Ahead of a flooded scooter motor is a hollow hub that would only hold water; fill it with something that lifts. Measure from the front edge of the motor's base. Behind that edge the base has a bore of 40.5 mm, narrowing to 39.9 mm at 29 mm depth; three wires cross it from 30.4 mm, and the shaft's end turns at 33 mm. Ahead of it is a removable dome with a 44.8 mm skirt and a spherical inside of 21 mm radius, whose tip lies 27 mm ahead. Along the inside of the skirt three screw posts stand 0.2 mm proud. The filling must stay put without being fixed, at 30 m depth in sea water. We need 8,000 a year.

The filling has to keep its volume under 3 bar, so soft foam is out. Rigid closed-cell foam of 100 kg/m³, which crushes only at about three times that pressure, is moulded to shape from a weighed charge.

The front follows the dome's inside with 0.4 mm of clearance, of which 0.2 mm is left at the three posts. With only 0.2 mm all round nothing would be left there, and a float that came out a little large would bind. The stem behind is 39.4 mm across at its root and 38.8 mm at its end, which slides freely into the base. Between them a shoulder about 2.4 mm wide stops on the base's front edge. The dome then traps the float, with no glue or screw.

The stem ends 29 mm behind the edge, 1.4 mm short of the wires and 4 mm short of the turning shaft. The whole piece holds about 63 cm³, so in the sea it lifts 63 × (1.025 − 0.1) = 58 g.

CAD program (CadQuery, mm):

```python
"""Hub float. Fills the dome and the hub ahead of the motor; its shoulder stops on the base. z runs aft, and the base's front edge is at z = 14."""

import math
import cadquery as cq

WALL = 2.5
FLOAT_PLAY = 0.1
RING_Z = 3
DOME_R, DOME_Z, HUB_R = 23.5, 8, 24.8
SPIGOT_Z = 14
HUB_Z = 24
HUB_FLOAT_END = 43


def tan(degrees):
    return math.tan(math.radians(degrees))


wall = WALL + 4 * FLOAT_PLAY  # the screw posts in the skirt take half of this play
r, corner_r, corner_z = DOME_R - wall, HUB_R - wall + 0.1, RING_Z + wall

shoulder, stem = SPIGOT_Z - FLOAT_PLAY, HUB_R - 2 * WALL - 0.2
shoulder_r = corner_r + 0.2 * (shoulder - corner_z) / (HUB_Z + 1 - corner_z)
tip_r = stem - 0.2
root_r = tip_r + (HUB_FLOAT_END - shoulder) * tan(0.6)

foam = (
    cq.Workplane("XZ")
    .moveTo(0, DOME_Z - r)
    .threePointArc(
        (r * math.sqrt(0.5), DOME_Z - r * math.sqrt(0.5)),
        (math.sqrt(r * r - (DOME_Z - RING_Z) ** 2), RING_Z),
    )
    .lineTo(corner_r, corner_z)
    .lineTo(shoulder_r, shoulder)
    .lineTo(root_r, shoulder)
    .lineTo(tip_r, HUB_FLOAT_END)
    .lineTo(0, HUB_FLOAT_END)
    .close()
    .revolve(360, (0, 0), (0, 1))
    .edges(cq.selectors.BoxSelector((-1, -1, corner_z - 0.1), (1, 1, corner_z + 0.1)))
    .fillet(WALL)
)

result = foam
```
